The front bearing of a servomotor must not move along its seat or creep round in it when the aluminium shield warms, and this part holds its outer ring from behind. With the rear face of the bearing as datum, the ring is 40 across and up to 0.12 narrower than nominal; the 40 seat runs on for 2, to a flat face 62 across with four M3 threads on a 52 circle at 45 degrees. A 23 mm shaft collar turns inside, 100 N may push the bearing rearward, the motor's winding begins 13.9 behind the datum, and a year takes 1,500.

To hold the ring for certain, the cap has to press on the bearing and never on the shield. Its spigot is 2.25 long for a 2 mm step, so a gap of 0.25 stays under the flange, and 0.13 even with the narrowest ring.

The spigot is 39.9 across and centres the cap in the bearing's own seat. A bore of 35 keeps it off the bearing's inner parts and clears the turning collar by 6. It bears on a band about 2 wide.

The flange is 4 thick and 59 across, which carries the M3 heads on their 52 circle and fits the 62 face. I turn it from 6061-T6 tube, with spigot and faces in one chucking so that it presses squarely, then drill four 3.4 holes.

CAD program (CadQuery, mm):

```python
"""Bearing cap. Its spigot centres in the bearing's seat and clamps the outer ring; the origin is in the spigot's end."""

import cadquery as cq

CORNER_ANGLE = 45
FRONT_BEARING, FRONT_BEARING_Z = (17, 40, 12), -12
FRONT_SHOULDER_Z = FRONT_BEARING_Z - FRONT_BEARING[2]
ABUTMENT_D = 35
RIB_COUNT = 4
CAP_D = 59
CAP_T = 4
CAP_PLAY = 0.1
CAP_EDGE = 0.3
CAP_SEAT_Z = -26
CAP_PCD = 52
CAP_GAP = 0.25  # to the seat, so that the cap's spigot clamps even the narrowest outer ring
CAP_SPIGOT_L = FRONT_SHOULDER_Z - CAP_SEAT_Z + CAP_GAP
CLEAR_M3 = 3.4


def section(*corners):
    """Half section of a round shape: corners are (diameter, z)."""
    return cq.Workplane("XZ").polyline([(d / 2, z) for d, z in corners]).close()


spigot_d, back_z = FRONT_BEARING[1] - CAP_PLAY, -CAP_SPIGOT_L - CAP_T
cap = (
    section((ABUTMENT_D, 0), (spigot_d - 2 * CAP_EDGE, 0), (spigot_d, -CAP_EDGE), (spigot_d, -CAP_SPIGOT_L), (CAP_D, -CAP_SPIGOT_L),
            (CAP_D, back_z), (ABUTMENT_D, back_z))
    .revolve(360, (0, 0), (0, 1))
    .copyWorkplane(cq.Workplane("XY"))
    .polarArray(CAP_PCD / 2, CORNER_ANGLE, 360, RIB_COUNT)
    .hole(CLEAR_M3)
)

result = cap
```
